Bolted to the flywheel of a small engine, this ring lets either an electric starter or a hand-pulled reel turn the crank, and it then spins with the engine at 7,800 rpm. The flywheel's face, 70 to 100 mm in diameter, has three M6 threads on a 42 mm radius at 0°, 120° and 240°, and two 4 mm pins that stand out 4 mm on a 44 mm radius at 15° and 195°; the starter's pinion has 11 teeth of module 1.5 at 20°, runs 69.75 mm from the crank axis and slides in from the flywheel side. The reel's two opposite pawls lie within a 27 mm radius at rest beside a 54 mm plate that turns inside the ring, swing out to 33.6 mm, and pass on 6.4 Nm; dust gets in, and 1,500 rings are needed a year. Seen from the flywheel toward the ring, all angles count anticlockwise, and the reel drives the ring anticlockwise too.

Pinion or pawls strike this ring at every start, so it is C45, laser cut 4 mm thick, hobbed and hardened.

The pinion's distance sets the teeth: 69.75 × 2 / 1.5 − 11 = 82, which gears the starter down 7.45:1. On the flywheel side each gap has a vee 2 mm deep, so that the sliding pinion finds its way in.

The 57 mm bore clears the plate by 1.5 mm all round. Six notches have flat floors, drawn between corners on a 34.5 mm radius. The middle of a floor therefore lies at 34.5 × cos 12° = 33.75 mm, only about 0.1 mm beyond the pawls; at the driving face a pawl has about 0.5 mm. A pawl that touches the floor still drives, since it reaches 5 mm past the bore. Six is an even number, so both opposite pawls bite together. Each notch has one radial face to drive on and a slope behind it, which pushes the pawl back in once the engine runs ahead.

One pin sits in a reamed 4.03 mm hole and the other in a slot 0.6 mm longer, so the ring is centred even when the pins' distance varies. Nine 16 mm holes take out weight.

The model, in FreeCAD:

```python
"""Starter ring: origin on the crank axis, in the face away from the flywheel; z points toward the flywheel."""

import math
import FreeCAD as App
import Part
from FreeCAD import Vector

SLOT_PLAY = 0.6  # the second of two dowels lies in a slot that points to the first and is this much longer than wide
MODULE = 1.5
RING_TEETH = 82
RING_T = 4
RING_SCREW_R = 42
RING_BORE_R = 28.5
NOTCH_R = 34.5
NOTCHES = 6
RING_DOWEL_AT, RING_PIN, TOOTH_LEAD = (44, 15), (4, 10), 2  # radius and angle of two pins that centre the ring; depth of the vee that points its teeth
STARTER_ANGLE = 14
NOTCH_FACE = 58

Z = Vector(0, 0, 1)


def polar(radius, angle):
    return Vector(radius * math.cos(math.radians(angle)), radius * math.sin(math.radians(angle)), 0)


def ring_of(radius, count, start=0):
    return [polar(radius, start + 360 * k / count) for k in range(count)]


RING_PINS = ring_of(RING_DOWEL_AT[0], 2, RING_DOWEL_AT[1])
RING_SCREWS = ring_of(RING_SCREW_R, 3)


def teeth(count, backlash=0.1):
    """The points of a 20 degree involute gear, with a tooth on +x."""
    pitch_r = MODULE * count / 2
    base_r = pitch_r * math.cos(math.radians(20))
    involute = lambda r: math.sqrt(max(r / base_r, 1) ** 2 - 1) - math.acos(min(base_r / r, 1))
    half = lambda r: math.degrees((math.pi * MODULE / 2 - backlash) / (2 * pitch_r) + involute(pitch_r) - involute(r))
    radii = [pitch_r + MODULE * k for k in (-1.25, -0.1, 1)]
    flanks = [(r, -half(r)) for r in radii] + [(r, half(r)) for r in radii[::-1]]
    return [polar(r, a + 360 * k / count) for k in range(count) for r, a in flanks]


def polygon_face(points):
    return Part.Face(Part.makePolygon(points + points[:1]))


RING_PIN_FIT = RING_PIN[0] + 0.03


def ring_notch():
    """One dog notch of the starter ring's bore."""
    face = NOTCH_FACE - STARTER_ANGLE
    ramp_end, stop = polar(NOTCH_R, face - 24), polar(NOTCH_R, face)
    notch = polygon_face(
        [polar(20, face), polar(20, face - 46), polar(RING_BORE_R - 1, face - 46), ramp_end, stop]
    ).extrude(Z * RING_T)
    for corner, radius in ((ramp_end, 8), (stop, 1.5)):
        middle = corner + Z * (RING_T / 2)
        edge = min(notch.Edges, key=lambda e: e.CenterOfMass.distanceToPoint(middle))
        notch = notch.makeFillet(radius, [edge])
    return notch


TOOTH_ROOT_R = MODULE * (RING_TEETH / 2 - 1.25)

# chamfers both sides of a gap where the pinion enters
vee = polygon_face(
    [Vector(0, 0, -TOOTH_LEAD), Vector(0, TOOTH_LEAD, 0), Vector(0, -TOOTH_LEAD, 0)]
).extrude(Vector(3 * MODULE, 0, 0))
vee_end = polygon_face(
    [Vector(0, 0, -TOOTH_LEAD), Vector(0, TOOTH_LEAD, 0), Vector(0, 0, 0)]
).revolve(Vector(0, 0, 0), Z, 180)
vee = vee.fuse(vee_end).removeSplitter()

ring = polygon_face(teeth(RING_TEETH)).extrude(Z * RING_T)
ring = ring.cut(Part.makeCylinder(RING_BORE_R, RING_T))

notch = ring_notch()
ring = ring.cut([notch.rotated(Vector(0, 0, 0), Z, 360 * k / NOTCHES) for k in range(NOTCHES)])

r, d = RING_PIN_FIT / 2, SLOT_PLAY / 2
slot = Part.Face(Part.Wire([
    Part.LineSegment(Vector(-d, -r, 0), Vector(d, -r, 0)).toShape(),
    Part.Arc(Vector(d, -r, 0), Vector(d + r, 0, 0), Vector(d, r, 0)).toShape(),
    Part.LineSegment(Vector(d, r, 0), Vector(-d, r, 0)).toShape(),
    Part.Arc(Vector(-d, r, 0), Vector(-d - r, 0, 0), Vector(-d, -r, 0)).toShape(),
])).extrude(Z * RING_T)
slot.Placement = App.Placement(RING_PINS[1], App.Rotation(Z, RING_DOWEL_AT[1]))

holes = [Part.makeCylinder(6.6 / 2, RING_T, p) for p in RING_SCREWS]
holes += [Part.makeCylinder(RING_PIN_FIT / 2, RING_T, RING_PINS[0]), slot]
holes += [Part.makeCylinder(16 / 2, RING_T, polar(RING_SCREW_R + 5, 30 * k)) for k in range(12) if k % 4]
ring = ring.cut(holes)

vee.translate(Vector(TOOTH_ROOT_R + 0.3, 0, RING_T))
vees = [vee.rotated(Vector(0, 0, 0), Z, (180 + 360 * k) / RING_TEETH) for k in range(RING_TEETH)]

result = ring.cut(vees).removeSplitter()
Part.show(result)
```
